Design the belly cover of a small car that also flies; 300 a year. Datum: the floor under the car's middle, x to the tail, z up.

It meets the upper shell at z = 81, on a plan 465 mm long and 144 mm wide with four arms, open at y = ±119. M2.5 threads face down at z = 68 at (±176, ±66), (±168.5, ±99) and (±114, ±50), and at z = 63 at (-70, ±24.5) and (108, ±24.5).

Inside are a 28 mm motor that needs air (axis across, x = 160, z = 69.5) and a 105 x 34 mm battery round x = -3, down to z = 55.6 with its strap. Its plug hangs at x = 77. Hands must reach both, and a camera card at x = -204. A separate hatch closes the way to the battery; its magnets hold on the heads of the four screws at z = 63. Steering links leave the front arms near x = -140, y = ±112. A 3 mm aerial hangs at (-3, -42). Keep 40 mm above the floor. It stiffens the body and must be light.

A large, light skin at 300 a year suits vacuum forming: polycarbonate sheet of 0.8 mm, at least 0.5 mm after forming. The edge leans 9° so that the shell leaves its tool, and it stops 0.2 mm below the seam, half of the gap to the upper shell.

The belly's lowest point is at z = 51. That clears the motor, which reaches 55.5, by more than 3 mm and keeps well over 40 mm from the floor. At each of the 16 threads the skin sinks in a dimple to the seat, with 25° walls and a 3 mm hole, so the screws pull on a flat floor and not on a curved skin.

An opening of 158 x 60 mm gives access to the battery and its plug, and one of 26 x 30 mm to the card. Notches free the steering links. Twenty 5 mm holes before and behind the motor let air through, and one more passes the aerial. Two round blisters bulge from the belly's side at y = -40 and -56.

The part in CadQuery (millimetres):

```python
"""Lower shell. Fingers reach the camera's card through the chin, and the pack with its plugs through the bay's opening"""

import cadquery as cq
from math import cos, hypot, radians, sin, sqrt, tan

WHEELBASE = 310
CORNERS = {"front left": (-1, -1), "front right": (-1, 1), "rear left": (1, -1), "rear right": (1, 1)}
SIDES = {"left": -1, "right": 1}
DECK_Z, DECK_T = 84, 6
KEEL_Z = DECK_Z - DECK_T
ARM_END = 119
RAIL_Y = 24.5
BELLY_SCREWS, HATCH_SCREW_X, LUG_X, LUG_Y = [(176, 66), (168.5, 99)], (-70, 108), 114, {-1: 50, 1: 50.1}
BELLY_POST_L = 10
HATCH_POST_L = 15
BELLY_SEAT_Z, HATCH_SEAT_Z = KEEL_Z - BELLY_POST_L, KEEL_Z - HATCH_POST_L
RECEIVER_AT = (-3, -32)
AERIAL_Y = -42
SEAM_Z, SEAM_GAP = 81, 0.4
SHELL_WALL = 0.5
SKIRT, SHELL_DRAFT = 3, 9
PLAN = [(-235, -233.5, 6), (-232.5, -230, 12), (-227, -224, 20), (-218, -215, 28), (-208, -204, 37),
        (-199, -197.5, 50), (-191, -191.5, 68), (-184, -185.5, 87), (-177, -179.5, 105), (-171, -174.5, 121), (-165, -169, 133),
        (-160, -157, 137), (-155, -145, 133), (-151, -140.5, 121), (-147, -139.5, 104), (-142, -138, 87), (-135, -133, 73),
        (-123, -121, 65), (-104, -103, 65), (-75, -75, 69), (-38, -38, 71.5), (0, 0, 72), (38, 38, 71), (75, 75, 68),
        (103, 102, 65), (122, 120, 65), (135, 132, 73), (142, 138, 87), (147, 139.5, 104), (151, 140.5, 121), (155, 145, 133),
        (160, 157, 137), (165, 169, 133), (171, 174.5, 121), (177, 180, 105), (184, 186, 87), (191, 192, 68), (198, 198, 52),
        (206, 206, 40), (215, 214, 30), (222, 221, 21), (227, 225.5, 12), (229.5, 228.3, 6)]
BELLY = [(-236, 68, 70, 15), (-210, 63, 70, 15), (-180, 59, 74, 14), (-150, 57, 80, 13), (-110, 54.5, 105, 21), (-60, 52, 125, 30),
         (0, 51.5, 130, 33), (55, 52, 118, 31), (115, 54.5, 80, 19), (160, 51, 60, 13), (190, 57, 60, 14), (230, 71, 60, 15)]
ARM_BOTTOM = [(0, 64, 64), (60, 63, 63), (90, 62.5, 63.5), (119, 62.5, 64), (140, 63, 64.5)]
RIB_POINTS = 20
DIMPLE_R = 3
DIMPLE_DRAFT = 25
BLISTERS, BLISTER_R = [(54, -40, 71), (143, -56, 77)], 17
LINK_NOTCH = [(-153, 125), (-153, 110), (-143, 100), (-130, 100), (-130, 125)]
VENTS = [(x, y) for x in (128, 136, 184, 192) for y in (-18, -9, 0, 9, 18)]  # before and behind the ground motor
VENT_D, SHELL_HOLE = 5, 3
CHIN_OPENING = (-204, 26, 30, 6)
BAY_OPENING = (19, 158, 60, 8)


def polar(r, angle, start=(0, 0)):
    return (start[0] + r * cos(radians(angle)), start[1] + r * sin(radians(angle)))


def four_ways(points):
    return [(sx * x, sy * y) for sx, sy in CORNERS.values() for x, y in points]


BELLY_POSTS, LUG_SCREWS = four_ways(BELLY_SCREWS), [(sx * LUG_X, sy * LUG_Y[sx]) for sx, sy in CORNERS.values()]
HATCH_POSTS = [(x, s * RAIL_Y) for x in HATCH_SCREW_X for s in (-1, 1)]


def eased(rows, x):
    """The row at x, on smooth curves through the given rows."""
    x = min(max(x, rows[0][0]), rows[-1][0])
    k = min(sum(r[0] <= x for r in rows), len(rows) - 1)
    before, a, b, after = rows[max(k - 2, 0)], rows[k - 1], rows[k], rows[min(k + 1, len(rows) - 1)]
    step = b[0] - a[0]
    t = (x - a[0]) / step
    return [(1 + 2 * t) * (1 - t) ** 2 * a[i] + t * t * (3 - 2 * t) * b[i]
            + step * t * (1 - t) * ((1 - t) * (b[i] - before[i]) / (b[0] - before[0]) - t * (after[i] - a[i]) / (after[0] - a[0]))
            for i in range(1, len(a))]


def plan_line(between):
    """The plan with that many steps from each row to the next."""
    rows = [(k, *row) for k, row in enumerate(PLAN)]
    return [eased(rows, k / between) for k in range((len(PLAN) - 1) * between + 1)]


FEET = [(PLAN[0][0], 0), *((fx, fy) for _, fx, fy in plan_line(6)), (PLAN[-1][0], 0)]


def from_edge(x, y):
    """How far a place lies inside the plan's outline."""
    gaps = []
    for (ax, ay), (bx, by) in zip(FEET, FEET[1:]):
        t = min(max(((x - ax) * (bx - ax) + (y - ay) * (by - ay)) / ((bx - ax) ** 2 + (by - ay) ** 2), 0), 1)
        gaps.append(hypot(x - ax - t * (bx - ax), y - ay - t * (by - ay)))
    return min(gaps)


def ribs():
    """Points on the outer face of the lower shell, rib by rib."""
    spring, lean, grid = SEAM_Z + SKIRT, radians(SHELL_DRAFT), []
    for crown_x, foot_x, foot_y in plan_line(2):
        half, end = [], foot_y < PLAN[0][2] + 0.1
        sweep = radians(80)
        for k in range(RIB_POINTS + 1):
            out = sin(sweep * k / RIB_POINTS) / sin(sweep)
            x, y = crown_x + (foot_x - crown_x) * out ** 2, foot_y * out
            crown, hump, edge = eased(BELLY, x)
            front, rear = eased(ARM_BOTTOM, y)
            arm = front + (rear - front) * (0.5 + x / WHEELBASE)
            z = arm + (crown - arm) * (1 - min(y / hump, 1) ** 2) ** 2
            left = 1 if end or k == RIB_POINTS else 1 - min(from_edge(x, y) / edge, 1)
            rounding = (sqrt(1 - (left * cos(lean)) ** 2) - sin(lean)) / (1 - sin(lean))
            half.append(cq.Vector(x, y, spring + (z - spring) * rounding))
        grid.append([cq.Vector(p.x, -p.y, p.z) for p in half[:0:-1]] + half)
    return grid


def hull(wall):
    """Body and four arms as one loft; with a wall, the room inside."""
    grid, curves = ribs(), []
    for i, rib in enumerate(grid):
        points = []
        for k, p in enumerate(rib):
            along = grid[min(i + 1, len(grid) - 1)][k] - grid[max(i - 1, 0)][k]
            across = rib[min(k + 1, len(rib) - 1)] - rib[max(k - 1, 0)]
            if i in (0, len(grid) - 1):
                along = cq.Vector(0, 0, 1 if i else -1)
            elif k in (0, len(rib) - 1):
                across = cq.Vector(0, 0, 1 if k else -1)
            normal = across.cross(along)
            points.append(p - normal.normalized() * wall)
        curves.append(cq.Wire.assembleEdges([cq.Edge.makeSpline(points, parameters=list(range(len(points))))]))
    skin = cq.Workplane(obj=cq.Solid.makeLoft(curves)).faces("%BSPLINE").val()
    lid = cq.Face.makeFromWires(cq.Wire.assembleEdges(skin.Edges()))
    return cq.Solid.makeSolid(cq.Shell.makeShell([skin, lid])).fix()


def dimples(places, floor, wall, radius=DIMPLE_R):
    """Cones that sink the shell down to its screws."""

    def ring(at, rise):
        r = radius + wall * tan(radians(45 - DIMPLE_DRAFT / 2)) + rise * tan(radians(DIMPLE_DRAFT))
        z = floor - (SHELL_WALL - wall + rise)
        points = [cq.Vector(*polar(r, a, at), z) for a in range(10, 370, 30)]
        return cq.Wire.assembleEdges([cq.Edge.makeSpline(points, periodic=True)])

    return [cq.Solid.makeLoft([ring(at, 0), ring(at, 20)]) for at in places]


def lower_form(wall):
    blisters = cq.Workplane("XY").pushPoints(BLISTERS).sphere(BLISTER_R - wall, angle1=-90, angle2=-20)
    sunk = dimples(BELLY_POSTS + LUG_SCREWS, BELLY_SEAT_Z, wall) + dimples(HATCH_POSTS, HATCH_SEAT_Z, wall)
    return cq.Workplane(obj=hull(wall)).union(blisters).cut(cq.Workplane("XY").newObject(sunk))


def link_notch(sy):
    points = [(x, sy * y) for x, y in LINK_NOTCH][::sy]
    return cq.Sketch().polygon([*points, points[0]]).vertices().fillet(3.2)


def belly_panel(x, length, width, corner):
    return cq.Sketch().push([(x, 0)]).rect(length, width).reset().vertices().fillet(corner)


outer, inner = lower_form(0), lower_form(SHELL_WALL)
openings = [*(link_notch(sy) for sy in SIDES.values()), belly_panel(*CHIN_OPENING), belly_panel(*BAY_OPENING)]
below_seam = cq.Workplane("XY", origin=(0, 0, SEAM_Z - SEAM_GAP / 2)).rect(500, 2 * ARM_END).extrude(-100)
holes = (
    cq.Workplane("XY", origin=(0, 0, SEAM_Z))
    .pushPoints([*BELLY_POSTS, *LUG_SCREWS, *HATCH_POSTS])
    .circle(SHELL_HOLE / 2)
    .pushPoints([(RECEIVER_AT[0], AERIAL_Y), *VENTS])
    .circle(VENT_D / 2)
    .extrude(-40)
)
panels = cq.Workplane("XY", origin=(0, 0, SEAM_Z)).placeSketch(*openings).extrude(-40)

result = outer.intersect(below_seam).cut(inner).cut(holes).cut(panels)
```
